Please design the plate that an A4 sheet lies on, crosswise, while a plotter's pen draws on it. The pen presses with 2.4 N and must be able to cross the whole surface without a bump, except at the paper clip.

The plate lies flat on a metal deck. Take x from the deck's middle and y back from its front edge. Four steel tabs, 20 x 10 and 3 mm thick, are screwed to the deck and locate the plate. Their centres are at x = ±133, y = 10 and 189, with the long side along x. A sprung paper clip is held by two M3 screws that pass through the plate into the deck at x = 152, y = 66 and 138. Its body stands on the plate from x = 144 to 167, and the sheet's right edge butts against it.

Stay between x = ±188, and do not overhang the front. Dry indoor use.

The deck carries the plate everywhere, so stiffness does not set the thickness. I take 3 mm, equal to the tabs, so they lie flush and the pen passes over them. Clear acrylic is flat as bought, and a laser cuts the whole outline in one step. It must be extruded acrylic, which keeps within about 0.15 mm of its thickness; cast acrylic can be 0.7 mm off and would leave a step at the tabs.

The plate is 322 x 213 mm. It runs from x = -154 to 168. That takes the sheet's 210 mm along y and its 297 mm along x: from the clip's body at x = 144 the sheet reaches to x = -153, 1 mm inside the left edge. With that edge at x = -144, level with the clip's body on the other side, 9 mm of the sheet would hang over it.

Each tab gets 0.6 mm of play in length and width. All four cut-outs are closed, and hold the plate both ways along x and y. The left two end at x = -143.3 and leave a strip 10.7 mm wide. With the left edge at x = -144 the strip would be only 0.7 mm wide, and would snap.

Two 3.4 mm holes pass the clip's screws, and the outer corners have a 3 mm radius.

The part in FreeCAD (millimetres):

```python
"""Drawing plate."""

import FreeCAD as App
import Part
from FreeCAD import Vector


def both(v):
    return -v, v


def grid(xs, ys, z):
    """Every point with one of these x and y."""
    return [Vector(x, y, z) for x in xs for y in ys]


CLEAR = {2.5: 2.9, 3: 3.4, 4: 4.5, 5: 5.5}
SHEET = dict(x=(-154, 168), y=(0, 213), t=3)
TAB = dict(length=20, width=10, r=1, play=0.6, x=both(133), y=(10, 189))
CLIP = dict(x=152, y=102, screws=both(36))
TAB_SCREWS = grid(TAB["x"], TAB["y"], 0)
CLIP_SCREWS = grid([CLIP["x"]], [CLIP["y"] + v for v in CLIP["screws"]], 0)


def prism(corner, length, width, height, radius):
    """A box from its low corner, with rounded upright edges."""
    box = Part.makeBox(length, width, height, corner)
    upright = [e for e in box.Edges if e.BoundBox.ZLength > height / 2]
    return box.makeFillet(radius, upright)


plate = prism(
    Vector(SHEET["x"][0], SHEET["y"][0], 0),
    SHEET["x"][1] - SHEET["x"][0],
    SHEET["y"][1] - SHEET["y"][0],
    SHEET["t"],
    3,
)

length, width = TAB["length"] + TAB["play"], TAB["width"] + TAB["play"]
slots = [
    prism(p - Vector(length / 2, width / 2, 0), length, width, SHEET["t"], TAB["r"])
    for p in TAB_SCREWS
]
holes = [Part.makeCylinder(CLEAR[3] / 2, SHEET["t"], p) for p in CLIP_SCREWS]

result = plate.cut(slots + holes)
Part.show(result)
```
